The head of a sprue picker turns by hand on a post. This part locks it in its working position and frees it for mould changes. Datum: the post's axis and the head's floor.

- A steel disc (S355), 76 mm across, is fixed to the post; its top is 12.74 mm above the floor. Screw heads on it reach out to radius 18.5 mm.
- At radius 33.5 mm its notch reaches 6 mm to one side of the channel's centre line and 7 mm to the other. It runs in to radius 32 mm and opens outward at 15 degrees a side. The nearer flank bears.
- A 10 mm stop pin stands in the head's floor, 33 mm from the axis and 135 degrees round from the channel. In the working position it meets an edge of the disc and stops the head one way; the lock must stop it the other way.
- The floor has a channel 38.2 mm wide, pointing at the axis. An M16 screw rises through a slot, 55 to 61 mm from the axis, and is tightened to 110 N·m.
- Free room: 22 mm high, out to radius 81 mm.
- Holding torque: 480 N·m, with no play.
- 300 a year.

Friction can't hold 480 N·m here, so the clamp also needs a positive lock. I mill one block of C45, 50 × 38.1 × 20 mm, that slides in the channel with 0.1 mm of play and is tapped M16 through.

Under its front is a wedge, 12 mm wide at the tip, with 15 degree flanks to match the notch and 3.5 mm radii at its root. Pushed in 5 mm, it seats on the nearer flank and holds the head against the stop pin, so there's no play either way. Drawn back, its tip clears the disc's rim by 0.5 mm and the head turns.

Above the wedge a 7.3 mm thick toe laps the disc. The underside is relieved by 1 mm except for a 5 mm heel, so the screw's pull bears on heel and toe.

The flank carries 480 N·m / 36 mm = 13 kN on about 47 mm², or 280 MPa. The disc yields at about 355 MPa, so this needs a test.

CAD program (build123d, mm):

```python
"""Toe clamp.

x is up from the head's floor. y runs toward the post's axis from the clamp's rear end, which is 79 mm from the axis when drawn back and 74 mm when locked.
TOE_Y and LOCK_SCREW_Y count from a line across the head, 105 mm from the axis.
"""

from collections import namedtuple
from math import radians, tan
from build123d import *

INCH = 25.4
X = Vector(1, 0, 0)
DISC_T = 0.5 * INCH
TOE_Y, TOE_L, TOE_W, TOE_H, TOE_HEEL, TOE_LAP = 26, 50, 1.5 * INCH, 20, 5, 9
WEDGE_W = 12
WEDGE_L = 8
WEDGE_FLANK = 15
WEDGE_ROOT_R = 3.5
WEDGE_CLEAR = 0.5
LOCK_SCREW_Y = 44


def block(xs, ys, zs, mode=Mode.ADD):
    with Locations((sum(xs) / 2, sum(ys) / 2, sum(zs) / 2)):
        Box(abs(xs[1] - xs[0]), abs(ys[1] - ys[0]), abs(zs[1] - zs[0]), mode=mode)


def span(width, middle=0):
    return middle - width / 2, middle + width / 2


def outline(plane, corners):
    """A polygon of corners (u, v) or (u, v, radius)."""
    with BuildSketch(plane) as sketch:
        Polygon(*[c[:2] for c in corners], align=None)
        for u, v, radius in [c for c in corners if len(c) > 2]:
            fillet(sketch.vertices().sort_by_distance((u, v, 0))[0], radius)
    return sketch.sketch


Bore = namedtuple("Bore", "at along d depth through tap pitch tap_depth seat seat_depth lead fit", defaults=(0, 0, 0, 0, 0, 0, False))
PITCH = {3: 0.5, 4: 0.7, 5: 0.8, 6: 1, 8: 1.25, 10: 1.5, 12: 1.75, 16: 2}
TAP_DRILL = {3: 2.5, 4: 3.3, 5: 4.2, 6: 5, 8: 6.8, 10: 8.5, 12: 10.2, 16: 14}


def tapped(m, depth, along, points, through=False, pitch=None):
    drill = round(m - pitch, 1) if pitch else TAP_DRILL[m]
    pitch = pitch or PITCH[m]
    return [Bore(Vector(p), along, drill, depth + (0 if through else 3 * pitch), through, m, pitch, depth) for p in points]


def drill(holes):
    tools = []
    for h in holes:
        mouth = Plane(h.at, z_dir=h.along)
        tools += [Solid.make_cylinder(d / 2, deep, mouth) for d, deep in ((h.d, h.depth), (h.tap, h.tap_depth), (h.seat, h.seat_depth)) if d]
        if h.fit and not h.through and h.d < 12:
            tools.append(Solid.make_cylinder(round(h.d - 0.2, 1) / 2, h.depth + 1, mouth))  # the drill runs on under the reamer
        if h.lead:
            tools.append(Solid.make_cone(h.d / 2 + h.lead, h.d / 2, h.lead, mouth))
    add(tools, mode=Mode.SUBTRACT)


def wedge_flank(back):
    """Half the width of the toe clamp's wedge, so far back from its tip."""
    return WEDGE_W / 2 + back * tan(radians(WEDGE_FLANK))


TOE_HOLES = tapped(16, TOE_H, -X, [(TOE_H, LOCK_SCREW_Y - TOE_Y, 0)], through=True)

tip = TOE_L - TOE_LAP - WEDGE_CLEAR
edge = [(TOE_L, TOE_W / 2), (tip - WEDGE_L, TOE_W / 2), (tip - WEDGE_L, wedge_flank(WEDGE_L), WEDGE_ROOT_R), (tip, wedge_flank(0))]
with BuildPart() as toe:
    block((0, TOE_H), (0, TOE_L), span(TOE_W))
    block((0, 1), (TOE_HEEL, TOE_L), span(TOE_W), Mode.SUBTRACT)
    extrude(outline(Plane.YZ, edge + [(y, -z, *r) for y, z, *r in edge[::-1]]), DISC_T + 0.04, dir=X, mode=Mode.SUBTRACT)  # leaves the wedge under the toe
    drill(TOE_HOLES)

result = toe.part
```
